An aluminium piston, 24.4 mm across, must never touch its honed 25 mm aluminium bore. This ring keeps them apart. It sits in a groove with a 22 mm floor, 2.65 mm wide, and has to be fitted over the piston's 24.4 mm land without tools that mark the groove.

The piston makes 25 mm strokes at up to 0.8 m/s in lightly greased, filtered air, from -20 to 80 °C. A separate seal holds the pressure, so the ring need not be airtight. Separate guides take the tool's side load; the ring only centres the piston. We need 4,000 a year.

Acetal slides well on honed aluminium with little grease and is springy enough to open over the piston. At 4,000 a year a small injection mould is worthwhile.

The ring is 24.8 mm outside, so it stands 0.2 mm proud of the piston and has 0.1 mm to the bore all round. Its 22 mm bore sits on the groove's floor. At 2.4 mm wide, it has 0.25 mm of side play.

A 1.8 mm split lets it open for fitting. It also takes up heat: from 20 to 80 °C the ring grows by about 0.5 mm along its circumference. The split is slanted by 30 degrees. The strip of bore with no ring at any height is then about 0.7 mm wide, where a straight split would leave 1.8 mm. Each half of the mould forms one slanted end.

The part in CadQuery (millimetres):

```python
"""Wear ring."""

import cadquery as cq

WEAR_D = 24.8
WEAR_BORE = 22
WEAR_W = 2.4
WEAR_GAP, WEAR_SLANT = 1.8, 30

ring = (
    cq.Workplane("XY")
    .workplane(offset=-WEAR_W / 2)
    .circle(WEAR_D / 2)
    .circle(WEAR_BORE / 2)
    .extrude(WEAR_W)
)
gap = (
    cq.Workplane("XY")
    .box(WEAR_GAP, WEAR_D / 2, 3 * WEAR_W)
    .rotate((0, 0, 0), (0, 1, 0), WEAR_SLANT)
    .translate((0, WEAR_D / 2, 0))
)

result = ring.cut(gap)
```
